In a micro servo's gear train, this 11-tooth pinion and a 33-tooth wheel turn together, loose on the output shaft. The wheel is a separate part, and its hole is cut to suit the pinion. Datum: the wheel's lower face, z toward the horn, mm.

- Axle: Ø1.98, ground, greased; up to 1,300 rpm.
- The wheel occupies z 0 to 1.1 and passes on 0.05 N m when stalled.
- Below, the pair stands on a ball bearing's inner ring, Ø2.6 outside, at z −1.1.
- Above, a thrust face on the output gear lies at z 3.0.
- Driven wheel: 29 teeth, module 0.3, 20°, shift −0.6, 6 away, z 1.35 to 2.95.
- Another wheel, Ø8.94 and also 6 away, turns at z −1.0 to −0.2.
- Quantity: 10,000 a year.

The wheel beside the lower end comes within 6 − 4.47 = 1.53 of this axis. The pinion therefore stands on a plain sleeve of Ø2.7, which clears it by 0.18. The sleeve is also inside the 2.91 root circle, so the hob passes over it and cuts the teeth in one stroke.

Over the wheel's 1.1 the teeth are turned down to Ø3.55. They press into a toothed hole, and their flanks back up the grip. A 0.2 fillet eases the step.

The bore is 2.00, which gives 0.02 of play on the axle. The top ends at z 2.95, 0.05 under the thrust face. The tooth ends are bevelled there, so that thrust bears inside the root circle.

Teeth, bore and both ends rub, so the steel is 16MnCr5, case-hardened after hobbing. The bore is reamed before that.

The model, in CadQuery:

```python
"""Second pinion."""

from math import acos, cos, pi, radians, sin, tan
import cadquery as cq

EDGE = 0.1
MODULE = 0.3
PRESSURE_ANGLE, SHIFT = 20, 0.6  # no pinion is undercut
SLOW_BACKLASH = 0.006

TEETH = 11
ADDENDUM, DEDENDUM = 0.9, 1.25  # in modules, beyond the shift
PITCH_R = MODULE * TEETH / 2
TIP_D = 2 * (PITCH_R + MODULE * (SHIFT + ADDENDUM))
ROOT_D = 2 * (PITCH_R + MODULE * (SHIFT - DEDENDUM))
FACE_2 = 1.1
STUB_2 = 3.55
STUB_FILLET = 0.2  # the wheel's countersink clears it
PINION_2_L = 2.95
CROWN = 0.1  # the tooth ends fall back, so that thrust bears inside the root circle
SLEEVE_D, SLEEVE_L = 2.7, 1.1  # the second gear stands on the lower bearing
RUN = 0.01
STEM_BORE = 2


def polar(r, angle):
    return r * cos(angle), r * sin(angle)


def flank():
    """Radius and half angle of a tooth at its root, along its involute, and at its tip."""
    pressure = radians(PRESSURE_ANGLE)
    base_r = PITCH_R * cos(pressure)
    thickness = MODULE * (pi / 2 + 2 * SHIFT * tan(pressure)) - SLOW_BACKLASH

    def half_angle(r):
        angle = acos(min(base_r / r, 1))
        return thickness / (2 * PITCH_R) + tan(pressure) - pressure - tan(angle) + angle

    start = max(base_r, ROOT_D / 2)
    return [(r, half_angle(r)) for r in (ROOT_D / 2, start, (start + TIP_D / 2) / 2, TIP_D / 2)]


def toothed():
    """The gear's outline, with a tooth on +X."""
    root, start, middle, top = flank()
    pitch = 2 * pi / TEETH
    outline = cq.Workplane("XY").moveTo(*polar(root[0], -root[1]))
    for k in range(TEETH):
        at = k * pitch
        outline = (
            outline
            .lineTo(*polar(start[0], at - start[1]))
            .threePointArc(polar(middle[0], at - middle[1]), polar(top[0], at - top[1]))
            .threePointArc(polar(top[0], at), polar(top[0], at + top[1]))
            .threePointArc(polar(middle[0], at + middle[1]), polar(start[0], at + start[1]))
            .lineTo(*polar(root[0], at + root[1]))
            .threePointArc(polar(root[0], at + pitch / 2), polar(root[0], at + pitch - root[1]))
        )
    return outline.close()


def crowning(length):
    """What is turned off the ends of the pinion's teeth."""
    inner, outer = ROOT_D / 2 + RUN, TIP_D / 2 + RUN
    return (
        cq.Workplane("XZ")
        .polyline([(inner, length), (outer, length - CROWN), (outer, length)])
        .close()
        .revolve(360, (0, 0, 0), (0, 1, 0))
    )


# the stub, with its lead-in and fillet
turned = (
    cq.Workplane("XZ")
    .moveTo(STUB_2 / 2 - EDGE, 0)
    .lineTo(TIP_D, 0)
    .lineTo(TIP_D, FACE_2)
    .lineTo(STUB_2 / 2 + STUB_FILLET, FACE_2)
    .tangentArcPoint((STUB_2 / 2, FACE_2 - STUB_FILLET), relative=False)
    .lineTo(STUB_2 / 2, EDGE)
    .close()
    .revolve(360, (0, 0, 0), (0, 1, 0))
)

sleeve = cq.Workplane("XY").circle(SLEEVE_D / 2).extrude(-SLEEVE_L)

result = (
    toothed()
    .extrude(PINION_2_L)
    .cut(turned)
    .cut(crowning(PINION_2_L))
    .union(sleeve)
    .faces(">Z")
    .workplane(origin=(0, 0, 0))
    .hole(STEM_BORE)
    .faces("<Z or >Z")
    .edges("%CIRCLE")
    .edges(cq.selectors.RadiusNthSelector(0))
    .chamfer(EDGE)
)
```
